Carries a hot plate's electrics, which are wired before the cover closes over them. Datum: console's bottom front centre, y rearward, z up. Positions are x/y on the floor, x/z at the rear (y 275).

- Cover: inner sides x ±123.5, ceiling z 104.5, shoulders R18.5. M4 screws at y 45, 145, 245, z 9.5 each side, and into its rear flange at x −80, 0, 80, z 96.5.
- Front panel: inner face y 1.5.
- Feet, M5: ±103/22 and ±95/262. About to tip, the unit puts 8.9 kg × 9.81 / 2 = 44 N on each rear foot.
- Control board, M3: x −110 and −24, y 131, 198, 265. USB socket −89/17.
- Supply, M3: 86/137.5, 86/192.5.
- Heat sink, M4: 7/175, 37/175.
- Fan, 60 mm, blowing out: 20/58, holes 50 apart.
- Mains inlet: 88/55, cut-out 27.5 × 32, clips into 1.5 mm sheet.
- Earth stud, M4: 72/236. The lowest ring lug lies on the floor's inner face and needs bare metal.

300 yearly, no dies.

These electrics must be fixed and wired in the open, so floor and rear wall are one piece that the cover drops over. It is laser-cut from DC01 steel, folded and powder coated, which needs no dies. The inlet's clips set the gauge at 1.5 mm. Powder insulates, so a round patch of 12 mm at the earth stud is masked on the inside, where the lowest lug lies.

The side flanges are 16 mm high. That gives an M4 clinch nut at z 9.5 a flat seat between bend and edge, and stiffens the floor between the feet. Their outer faces stand 0.35 mm inside the cover, room for powder on both parts. A 10 mm flange stiffens the front edge.

Nineteen slots of 40 × 4 mm lie across the floor near the front. The fan is at the rear, so its air has to cross the electrics. The slots open about 30 cm², twice the fan grille, so they do not throttle it.

Feet and board standoffs use clinched threads, because loose nuts could not be reached once board and cover are on.

The part in CadQuery (millimetres):

```python
"""Chassis. Floor and rear wall in one, with flanges at the front and sides"""

import cadquery as cq

CLEAR = {3: 3.4, 4: 4.5, 5: 5.5}  # clearance holes
CLINCH = {3: 4.2, 4: 5.4, 5: 6.4}  # holes for clinch nuts and standoffs
SHEET, BEND_R = 1.5, 1.5
WIDTH = 250
DEPTH = 275
HEIGHT = 106
SHOULDER_R = 20
FRONT_FOOT = (103, 22)
REAR_FOOT = (95, 262)
FLANGE_H, FRONT_FLANGE_H, FLANGE_GAP, WALL_GAP = 16, 10, 0.35, 0.5  # chassis, with room for bending and powder
SIDE_SCREWS = [(y, 9.5) for y in (45, 145, 245)]
REAR_SCREWS = [(x, HEIGHT - 9.5) for x in (-80, 0, 80)]
INLET_AT, INLET_CUT = (88, 55), (27.5, 32)  # IEC 60320 C14 inlet with fuse; its snaps need 1.5, so the edge is masked inside
FAN_AT = (20, 58)
FAN_PITCH = 50
VENT_W, VENT_L, VENT_PITCH, VENTS, VENT_Y = 4, 40, 8, 19, 45
TIE_SLOT, TIE_PITCH = (10, 3), 7  # pairs of slots for cable ties
TIES = [(110, 90, 90), (-20, 88, 0), (50, 88, 0)]  # x, y, direction
SUPPLY_AT = (86, 165)
SUPPLY_PITCH = 55
SINK_AT = (22, 175)
SINK_PITCH = 30
CHASSIS_EARTH = (72, 236)
BOARD_AT = (-67, 198)
BOARD_T = 1.6
BOARD_Z = 10
BOARD_HOLES = [(x, y) for x in (-43, 43) for y in (-67, 0, 67)]
USB_X, USB_UP, USB_CUT = -22, 5.5, (14, 13)  # USB type B socket on the board
FOLD = SHEET + BEND_R
INNER = WIDTH - 2 * SHEET
FLOOR_W, FLOOR_FRONT, FLOOR_REAR = INNER - 2 * (FLANGE_GAP + FOLD), SHEET + WALL_GAP + FOLD, DEPTH - FOLD


def corners(w, h):
    return [(i * w / 2, j * h / 2) for i in (-1, 1) for j in (-1, 1)]


def around(at, points):
    return [(at[0] + x, at[1] + y) for x, y in points]


def channel(plane, start, end, height):
    """Section of a sheet with both ends bent up; the floor is flat from start to end"""
    return (
        plane.moveTo(start - FOLD, height)
        .vLineTo(FOLD)
        .tangentArcPoint((FOLD, -FOLD))
        .hLineTo(end)
        .tangentArcPoint((FOLD, FOLD))
        .vLineTo(height)
        .hLine(-SHEET)
        .vLineTo(FOLD)
        .tangentArcPoint((-BEND_R, -BEND_R))
        .hLineTo(start)
        .tangentArcPoint((-BEND_R, BEND_R))
        .vLineTo(height)
        .close()
    )


FEET = [(i * x, y) for i in (-1, 1) for x, y in (FRONT_FOOT, REAR_FOOT)]
SUPPLY_HOLES = [(0, j * SUPPLY_PITCH / 2) for j in (-1, 1)]
SINK_HOLES = [(i * SINK_PITCH / 2, 0) for i in (-1, 1)]
FAN_HOLES = corners(FAN_PITCH, FAN_PITCH)

length = FLOOR_REAR - FLOOR_FRONT

# floor with its flanges
sides = channel(cq.Workplane("XZ", origin=(0, FLOOR_REAR, 0)), -FLOOR_W / 2, FLOOR_W / 2, FLANGE_H).extrude(length)
ends = channel(cq.Workplane("YZ"), FLOOR_FRONT, FLOOR_REAR, FRONT_FLANGE_H).extrude(FLOOR_W / 2, both=True)

wall = (
    cq.Workplane(origin=(0, DEPTH - SHEET, FOLD))
    .box(INNER - 2 * WALL_GAP, SHEET, HEIGHT - SHEET - WALL_GAP - FOLD, centered=(True, False, False))
    .edges("|Y and >Z")
    .fillet(SHOULDER_R - SHEET - WALL_GAP)
)

chassis = (
    sides.union(ends)
    .union(wall)
    .copyWorkplane(cq.Workplane("YZ", origin=(-WIDTH / 2, 0, 0)))
    .pushPoints(SIDE_SCREWS)
    .circle(CLINCH[4] / 2)
    .cutBlind(WIDTH)
)

# rear wall openings
chassis = (
    chassis.copyWorkplane(cq.Workplane("XZ", origin=(0, DEPTH, 0)))
    .pushPoints([INLET_AT])
    .rect(*INLET_CUT)
    .cutBlind(SHEET)
    .pushPoints([(BOARD_AT[0] + USB_X, BOARD_Z + BOARD_T + USB_UP)])
    .rect(*USB_CUT)
    .cutBlind(SHEET)
    .pushPoints(around(FAN_AT, FAN_HOLES) + REAR_SCREWS)
    .circle(CLEAR[4] / 2)
    .cutBlind(SHEET)
)
for k, slot in enumerate((26, 44, 52, 56, 52, 44, 26), -3):  # fan grille
    chassis = (
        chassis.pushPoints([(FAN_AT[0], FAN_AT[1] + k * VENT_PITCH)])
        .slot2D(slot, VENT_W + 1)
        .cutBlind(SHEET)
    )

# floor openings
chassis = chassis.copyWorkplane(cq.Workplane("XY"))
for d, places in (
    (CLINCH[5], FEET),
    (CLINCH[3], around(BOARD_AT, BOARD_HOLES)),
    (4, [CHASSIS_EARTH]),
    (CLEAR[3], around(SUPPLY_AT, SUPPLY_HOLES)),
    (CLEAR[4], around(SINK_AT, SINK_HOLES)),
):
    chassis = chassis.pushPoints(places).circle(d / 2).cutBlind(SHEET)
chassis = (
    chassis.copyWorkplane(cq.Workplane("XY", origin=(0, VENT_Y, 0)))
    .rarray(VENT_PITCH, 1, VENTS, 1)
    .slot2D(VENT_L, VENT_W, 90)
    .cutBlind(SHEET)
)
for x, y, turn in TIES:
    chassis = (
        chassis.copyWorkplane(cq.Workplane("XY", origin=(x, y, 0)).transformed(rotate=(0, 0, turn)))
        .rarray(1, TIE_PITCH, 1, 2)
        .slot2D(*TIE_SLOT)
        .cutBlind(SHEET)
    )

result = chassis
```
